A centrifuge's steel door slides up and down between two guides, one at each end; 400 a year. It must also move by hand without air, so it may not jam or need grease.

For the right guide, in mm: x from the door's middle, y from the machine's front, z from the chamber floor.

- Door: 5 thick with its paint still to come (about 0.05 a side), y 9 to 14, ending at x 96. Its edge is 105.5 long, from z 3 when shut, and rises 73. The drive lifts it at x 88.
- Frame behind: front face at y 16, z 0 to 182, out to x 106.5, free for M3 threads beyond x 98, except at (100, z 41) and (100, z 160).
- Door post in front, up to z 124: its lip's back is at y 7 as far as x 98.7, then slopes to x 107, y 13. In a burst, the door presses towards this lip.
- Doorway: keep clear up to x 84.
- Beside the guide, keep clear up to x 92: the drive's pin, 6 in diameter, rises there at x 88, and at the left guide the door's bolt, also 6 in diameter, comes through the frame at x 89, z 113.

People wipe the area with 70% ethanol.

Because the door is lifted 88 mm off its middle, it tilts and rubs at opposite corners. With edges 105.5 mm long it would jam at a friction of 105.5 / (2 x 88) = 0.6. Acetal on painted steel stays well below that without grease, and ethanol doesn't harm it. The guide is milled.

The slot is 5.4 mm wide for the 5 mm door. Paint takes about 0.1 mm of that play, and the rest lets the door slide freely. The slot's bottom is 0.4 mm beyond the door's end. The guide is 182 mm long, so the door's top edge is still inside it when fully raised.

The wall before the door is only 1.6 mm thick. It needn't hold a burst, as the post's lip is 0.2 mm in front of it.

A flange 2.5 mm thick lies on the frame, with four countersunk M3 holes 52 mm apart. They are symmetrical about mid-length, so the same guide, turned over, fits the left side.

The part in build123d (millimetres):

```python
"""Right door guide, in its place in the machine: z counts from the machine's underside, so the chamber floor is at z 50 (FLOOR)."""

from collections import namedtuple
from math import cos, radians, sin
from build123d import *

UP, DOWN, RIGHT, LEFT, BACK, FRONT = (0, 0, 1), (0, 0, -1), (1, 0, 0), (-1, 0, 0), (0, 1, 0), (0, -1, 0)
CUT, SIDES = Mode.SUBTRACT, (1, -1)
HALF = 164
DEPTH = 457
PLINTH = 42
PLATE = 8
ROOF = 236
SKIN = 1.5
FLOOR = PLINTH + PLATE
WINDOW_X = 83
PILLAR = 12
PILLAR_AT = [(151, 90), (151, 376)]
COVER_SCREW_Z = 144
DECK_PILLAR_AT = [(HALF - 2 * SKIN - PILLAR / 2, 217)]
POST_AT = [(140, 76), (140, 350)]
PANEL_T = 3
PANEL_Y = DEPTH - SKIN - PANEL_T
BOND_AT = (0, PANEL_Y, 172)
AXIS_Y = 168
GUARD_R = 153
GUARD_T = 4
DECK = 174
DECK_TOP = DECK + PLATE
NEST_Z = 88.2
SWING_R = 70
DROP = 30
HANGER_X = 74
PIVOT_Z = NEST_Z + DROP
PIN_WASHER = 2
ARM_X = 86
ARM_T = 18
ROTOR_H = 30
ROTOR_TOP = PIVOT_Z + ROTOR_H / 2
MOTOR_Z = 166
CUP_T = 6
BUFFER = 15
BUFFER_R = 62
CUP_TOP = DECK_TOP + BUFFER + CUP_T
INDEX_AT = (HANGER_X + 3, AXIS_Y - SWING_R)
INDEX_L = 57
DOOR_X = 96
DOOR_Y = 9
DOOR_T = 5
DOOR_LIFT = 73
BOLT_X = -89
BOLT_Z = 163
OPENING = WINDOW_X + 1
GUIDE_X, GUIDE_Y, GUIDE_Z, GUIDE_FLANGE, PLAY = (92.5, 98.2), (7.2, 16), (FLOOR, 232), 2.5, 0.4
FRAME_Y, FRAME_X = (16, 22), 106.5
JAMB_ANGLE = 50
JAMB_AT = [(116, 29), (122, 48)]
RAM_X = 95
RAM_Z = (97, 131)
RAM_FOOT = 20
LINK_X = 88
LINK_L = 12
LINK_Z = sum(RAM_Z) / 2
JAMB_MID = (FLOOR + DECK) / 2
LIP = 5
SIDE_SCREW_Z = 9
NOSE = -257
NOSE_X = 89
PAD_Z = 7
STAGE_Y = -100
STAGE_X = (42, 52)
BRACKET_Y = (-73, -50)
STAGE_MID = sum(STAGE_X) / 2
BRACKET_MID = sum(BRACKET_Y) / 2
STAGE_PITCH = 7.5
Rail = namedtuple("Rail", "w h pitch screw sink top gap block_w block_l along across deep")
MINI_12, MINI_9, MINI_7 = Rail(12, 8, 25, 3, 4.5, 13, 3, 27, 34.7, 15, 20, 3.5), Rail(9, 6.5, 20, 3, 3.5, 10, 2, 20, 28.9, 10, 15, 3), Rail(7, 4.8, 15, 2, 2.3, 8, 1.5, 17, 22.5, 8, 12, 2.5)
TRANSFER = INDEX_AT[1] - STAGE_Y  # from the stage to the bucket
REACH = TRANSFER + 2
LIFT = (-22, 18)
Y_RAIL_X, Y_RAIL_Y, Y_RAIL_L, Y_BLOCK = -18, -80, 240, -180
Y_SCREW_X, Y_SCREW_Z, Y_NUT = -52, 23.5, (-176, -168)
Y_MOUNT = (Y_NUT[1] + REACH, Y_NUT[1] + REACH + 8)
Y_BEARING = (Y_NUT[0] - 10, Y_NUT[0] - 2)
FOOT, WEB, SHELF, Z_SCREW = (LIP + MINI_12.top, 22), (-209, -203), (34, 38), (9, -227.5)
COLUMN_X = (-27, -23)
Z_RAIL_Y = -233
Z_RAIL_L = 69
Z_STOP = 83
Z_BLOCK = Z_STOP - LIFT[1] - MINI_9.block_l / 2
LEG_X = COLUMN_X[1] + MINI_9.top
GRIP_Y, GRIP_Z, GRIP_RAIL_X, GRIP_RAIL_Y, GRIP_RAIL_L, MOUNT_X = -175, 99, 40, -195, 38, (14, 19)
Y_HOME, Z_HOME, GRIP_HOME = (-24, -250, 10), (Z_SCREW[0], -235), (57, -208)  # they sense the column's foot, the Z screw's tip and the right block's end
GRIP_BLOCK = GRIP_RAIL_X + (GRIP_RAIL_L - MINI_7.block_l) / 2
HEAD_TOP = 112
WING_Z = 87
HEAD_FLOOR = 91
Board = namedtuple("Board", "at l w holes")
CONTROLLER = Board((-62, 292, DECK_TOP + 6), 110, 76, [(x, y) for x in (-50, 50) for y in (-33, 33)])
LOADER_BOARD = Board((56, 394, LIP + 6), 80, 120, [(x, y) for x in (-35, 35) for y in (-55, 36)])
JUNCTION = Board((32, -169, FOOT[1] + 3), 64, 34, [(-27, 12), (27, 12)])
BOARD_T = 1.6
SUPPLY_AT, AMP_AT, VALVES_AT, EARTH_AT = (76, 374, FLOOR), (-72, 374, FLOOR), (62, 300, DECK_TOP), (0, 345, FLOOR)
SUPPLY_HOLES = [(-29, 0, 0), (26, 0, 0)]


def both(points):
    return [(s * p[0], *p[1:]) for s in SIDES for p in points]


def at_z(points, z):
    return [(x, y, z) for x, y in points]


def grid(centre, u, v):
    return [tuple(Vector(centre) + Vector(u) * a / 2 + Vector(v) * b / 2) for a in SIDES for b in SIDES]


def ring(r, z):
    return [(r * cos(radians(a)), AXIS_Y + r * sin(radians(a)), z) for a in range(45, 360, 90)]


def at_jamb(r, along=0):
    """A point on the radius where the guard meets the right door post, or so far along the tangent."""
    a = radians(JAMB_ANGLE)
    return r * sin(a) + along * cos(a), AXIS_Y - r * cos(a) + along * sin(a)


def rail_holes(rail, length):
    n = int((length - 8) // rail.pitch)
    return [(k - n / 2) * rail.pitch for k in range(n + 1)]


def board_holes(board, z):
    return [(board.at[0] + x, board.at[1] + y, board.at[2] + z) for x, y in board.holes]


Fix = namedtuple("Fix", "kind d length way seats")
CAP, FLAT, BUTTON = "ISO4762", "ISO10642", "ISO7380"
SENSOR_PITCH = 7.5
GUARD_SEATS = both([(*at_jamb(GUARD_R - GUARD_T - 0.1), JAMB_MID + s * 42) for s in SIDES])
INWARD = both([(-sin(radians(JAMB_ANGLE)), cos(radians(JAMB_ANGLE)), 0)])
FIX = {
    "post": Fix(FLAT, 6, 16, DOWN, at_z(both(POST_AT), 0)),
    "skirt right": Fix(BUTTON, 3, 8, RIGHT, [(HALF, y, SIDE_SCREW_Z) for y in (117, 217, 317)]),
    "skirt left": Fix(BUTTON, 3, 8, LEFT, [(-HALF, y, SIDE_SCREW_Z) for y in (117, 217, 317)]),
    "skirt rear": Fix(BUTTON, 3, 8, BACK, both([(8, DEPTH, SIDE_SCREW_Z)])),
    "nose": Fix(FLAT, 3, 8, FRONT, both([(53, NOSE, SIDE_SCREW_Z)])),
    "nose right": Fix(FLAT, 3, 8, RIGHT, [(NOSE_X, -8, SIDE_SCREW_Z)]),
    "nose left": Fix(FLAT, 3, 8, LEFT, [(-NOSE_X, -8, SIDE_SCREW_Z)]),
    "bracket": Fix(CAP, 3, 10, UP, both([(97, BRACKET_MID, PAD_Z + 4)])),
    "stage": Fix(FLAT, 3, 12, UP, both([(STAGE_MID, BRACKET_MID - k * STAGE_PITCH, NEST_Z) for k in (0, 1)])),
    "y rail": Fix(CAP, 3, 8, UP, [(Y_RAIL_X, Y_RAIL_Y + k, LIP + MINI_12.h - MINI_12.sink) for k in rail_holes(MINI_12, Y_RAIL_L)]),
    "y block": Fix(CAP, 3, 6, UP, grid((Y_RAIL_X, Y_BLOCK, FOOT[0] + 3), (MINI_12.across, 0, 0), (0, MINI_12.along, 0))),
    "y mount": Fix(FLAT, 3, 10, DOWN, [(Y_SCREW_X + s * 7, sum(Y_MOUNT) / 2, 0) for s in SIDES]),
    "y bearing": Fix(FLAT, 3, 12, DOWN, [(Y_SCREW_X + s * 4.5, sum(Y_BEARING) / 2, 0) for s in SIDES]),
    "y motor": Fix(FLAT, 3, 12, FRONT, grid((Y_SCREW_X, Y_MOUNT[0], Y_SCREW_Z), (26, 0, 0), (0, 0, 26))),
    "y home": Fix(CAP, 2, 10, FRONT, [(Y_HOME[0] + s * SENSOR_PITCH / 2, *Y_HOME[1:]) for s in SIDES]),
    "z motor": Fix(FLAT, 3, 8, UP, grid((*Z_SCREW, SHELF[1]), (26, 0, 0), (0, 26, 0))),
    "column": Fix(FLAT, 3, 10, LEFT, [(COLUMN_X[0], sum(WEB) / 2, z) for z in (22, 34)]),
    "z rail": Fix(CAP, 3, 6, RIGHT, [(COLUMN_X[1] + MINI_9.h - MINI_9.sink, Z_RAIL_Y, Z_STOP - Z_RAIL_L / 2 + k) for k in rail_holes(MINI_9, Z_RAIL_L)]),
    "z block": Fix(FLAT, 3, 6, RIGHT, grid((LEG_X + 3.5, Z_RAIL_Y, Z_BLOCK), (0, MINI_9.across, 0), (0, 0, MINI_9.along))),
    "head": Fix(FLAT, 3, 10, UP, [(LEG_X + 5, y, HEAD_FLOOR) for y in (-239, -211)]),
    "grip rail": Fix(CAP, 2, 6, UP, both([(GRIP_RAIL_X + k, GRIP_RAIL_Y, HEAD_FLOOR + MINI_7.h - MINI_7.sink) for k in rail_holes(MINI_7, GRIP_RAIL_L)[::2]])),
    "finger": Fix(CAP, 2, 6, UP, both(grid((GRIP_BLOCK, GRIP_RAIL_Y, GRIP_Z + 4), (MINI_7.along, 0, 0), (0, MINI_7.across, 0)))),
    "grip motor right": Fix(CAP, 2, 8, RIGHT, [(MOUNT_X[1], GRIP_Y + s * 8, GRIP_Z + 8) for s in SIDES]),
    "grip motor left": Fix(CAP, 2, 8, LEFT, [(-MOUNT_X[1], GRIP_Y + s * 8, GRIP_Z + 8) for s in SIDES]),
    "grip mount": Fix(CAP, 2, 8, DOWN, both([(MOUNT_X[0] + 2.8, GRIP_Y + s * 8.5, WING_Z) for s in SIDES])),
    "z home": Fix(CAP, 2, 8, UP, [(Z_HOME[0] + s * SENSOR_PITCH / 2, Z_HOME[1], HEAD_FLOOR + 5) for s in SIDES]),
    "grip home": Fix(CAP, 2, 8, UP, [(GRIP_HOME[0] + s * SENSOR_PITCH / 2, GRIP_HOME[1], HEAD_FLOOR + 5) for s in SIDES]),
    "plate sensor": Fix(CAP, 2, 8, DOWN, [(s * SENSOR_PITCH / 2, -156, WING_Z - 3) for s in SIDES]),
    "head cover": Fix(FLAT, 3, 8, UP, both([(12, -195, HEAD_TOP)])),
    "junction": Fix(CAP, 3, 8, UP, board_holes(JUNCTION, BOARD_T)),
    "loader board": Fix(CAP, 3, 12, UP, board_holes(LOADER_BOARD, BOARD_T)),
    "mount": Fix(FLAT, 6, 30, UP, at_z(both(POST_AT), FLOOR)),
    "pillar": Fix(FLAT, 6, 20, DOWN, at_z(both(PILLAR_AT + DECK_PILLAR_AT + JAMB_AT), PLINTH)),
    "deck": Fix(CAP, 6, 20, UP, at_z(both(DECK_PILLAR_AT + JAMB_AT), DECK_TOP)),
    "guard right": Fix(BUTTON, 6, 16, INWARD[0], GUARD_SEATS[:2]),
    "guard left": Fix(BUTTON, 6, 16, INWARD[1], GUARD_SEATS[2:]),
    "top": Fix(BUTTON, 6, 20, UP, at_z(both(PILLAR_AT), ROOF + PLATE)),
    "motor": Fix(CAP, 5, 12, DOWN, ring(32.5, MOTOR_Z - CUP_T)),  # IEC face flange FT65
    "cup": Fix(CAP, 4, 10, UP, ring(BUFFER_R, CUP_TOP)),
    "imbalance": Fix(CAP, 2, 10, UP, [(s * SENSOR_PITCH / 2, AXIS_Y + 58, CUP_TOP + 5) for s in SIDES]),
    "rotor": Fix(CAP, 5, 40, DOWN, [(0, AXIS_Y, ROTOR_TOP - ROTOR_H - PIN_WASHER)]),
    "pivot right": Fix(BUTTON, 5, 12, RIGHT, [(ARM_X + ARM_T + PIN_WASHER, AXIS_Y + s * SWING_R, PIVOT_Z) for s in SIDES]),
    "pivot left": Fix(BUTTON, 5, 12, LEFT, [(-ARM_X - ARM_T - PIN_WASHER, AXIS_Y + s * SWING_R, PIVOT_Z) for s in SIDES]),
    "index": Fix(CAP, 3, 60, UP, grid((*INDEX_AT, DECK_TOP + INDEX_L - 4), (20, 0, 0), (0, 20, 0))[::3]),
    "frame": Fix(FLAT, 4, 16, FRONT, both([(x, FRAME_Y[0], DECK + PLATE / 2) for x in (22, 66)])),
    "frame foot": Fix(FLAT, 3, 16, DOWN, both([((OPENING + FRAME_X) / 2, sum(FRAME_Y) / 2, PLINTH)])),
    "guide": Fix(FLAT, 3, 8, FRONT, both([(102.6, FRAME_Y[0] - GUIDE_FLANGE, sum(GUIDE_Z) / 2 + k * 52) for k in (-1.5, -0.5, 0.5, 1.5)])),
    "ram": Fix(CAP, 3, 25, BACK, [(RAM_X + s * 5, FRAME_Y[1] + RAM_FOOT, z) for s in SIDES for z in (RAM_Z[0] - 6, RAM_Z[1] + DOOR_LIFT + 6)]),
    "link": Fix(CAP, 3, 16, FRONT, [(LINK_X, FRAME_Y[1] + 1 - LINK_L, LINK_Z)]),
    "bolt": Fix(CAP, 3, 30, BACK, [(BOLT_X + s * 6, FRAME_Y[1] + 25, BOLT_Z + 8) for s in SIDES]),
    "panel": Fix(CAP, 4, 10, UP, both([(55, PANEL_Y - 14, FLOOR + PANEL_T)])),
    "panel earth": Fix(BUTTON, 4, 10, BACK, [(BOND_AT[0], PANEL_Y + PANEL_T, BOND_AT[2])]),
    "supply": Fix(FLAT, 3, 12, DOWN, [(SUPPLY_AT[0] + x, SUPPLY_AT[1], PLINTH) for x, *_ in SUPPLY_HOLES]),
    "amplifier": Fix(CAP, 4, 10, UP, grid((*AMP_AT[:2], FLOOR + 3), (100, 0, 0), (0, 76, 0))),
    "valves": Fix(CAP, 3, 25, UP, [(VALVES_AT[0] + s * 30, VALVES_AT[1], DECK_TOP + 18) for s in SIDES]),
    "controller": Fix(CAP, 3, 12, UP, board_holes(CONTROLLER, BOARD_T)),
    "earth": Fix(CAP, 4, 8, UP, [(*EARTH_AT[:2], FLOOR + 0.8)]),
    "cover right": Fix(BUTTON, 4, 10, RIGHT, [(HALF + 0.8, DECK_PILLAR_AT[0][1], COVER_SCREW_Z)]),
    "cover left": Fix(BUTTON, 4, 10, LEFT, [(-HALF - 0.8, DECK_PILLAR_AT[0][1], COVER_SCREW_Z)]),
    "cover rear": Fix(BUTTON, 4, 10, BACK, both([(62, DEPTH + 0.8, COVER_SCREW_Z)])),
}
CLEARANCE = {2: 2.4, 3: 3.4, 4: 4.5, 5: 5.5, 6: 6.6}


def outline(points):
    """A face through (u, v) or (u, v, corner radius)."""
    face = Face(Wire.make_polygon([p[:2] for p in points]))
    for p in points:
        if len(p) > 2:
            face = face.fillet_2d(p[2], [min(face.vertices(), key=lambda v: (Vector(v) - Vector(p[:2])).length)])
    return face


def prism(points, span, along="z", mode=Mode.ADD):
    """An outline in (x, y), (y, z) or (x, z), extruded over a span of the third axis."""
    plane, way = {"z": (Plane.XY, UP), "x": (Plane.YZ, RIGHT), "y": (Plane.XZ, BACK)}[along]
    face = outline(points) if isinstance(points, list) else points
    extrude(Pos(Vector(way) * min(span)) * (plane * face), abs(span[1] - span[0]), dir=way, mode=mode)


def box(u, v, span, r=0, along="z", mode=Mode.ADD):
    prism([(a, b, r) if r else (a, b) for a, b in ((u[0], v[0]), (u[1], v[0]), (u[1], v[1]), (u[0], v[1]))], span, along, mode)


def about(middle, size):
    return middle - size / 2, middle + size / 2


def rods(points, way, d, length, mode=Mode.ADD):
    with Locations(*[Plane(p, z_dir=way) for p in points]):
        Cylinder(d / 2, length, align=(Align.CENTER, Align.CENTER, Align.MIN), mode=mode)


def holes(points, way, d, depth):
    rods(points, way, d, depth, CUT)


def countersinks(seats, way, d):
    with Locations(*[Plane(p, z_dir=way) for p in seats]):
        Cone(1.12 * d, d / 2, 0.62 * d, align=(Align.CENTER, Align.CENTER, Align.MIN), mode=CUT)


def cleared(*names, extra=0):
    """Clearance holes, countersunk for flat heads."""
    for f in map(FIX.get, names):
        holes(f.seats, -Vector(f.way), CLEARANCE[f.d] + extra, f.length)
        if f.kind == FLAT:
            countersinks(f.seats, -Vector(f.way), f.d)


with BuildPart() as p:
    box(GUIDE_X, GUIDE_Y, GUIDE_Z)
    box((GUIDE_X[1], FRAME_X), (GUIDE_Y[1] - GUIDE_FLANGE, GUIDE_Y[1]), GUIDE_Z)
    box((GUIDE_X[0], DOOR_X + PLAY), about(DOOR_Y + DOOR_T / 2, DOOR_T + PLAY), GUIDE_Z, mode=CUT)
    cleared("guide")

result = p.part
```
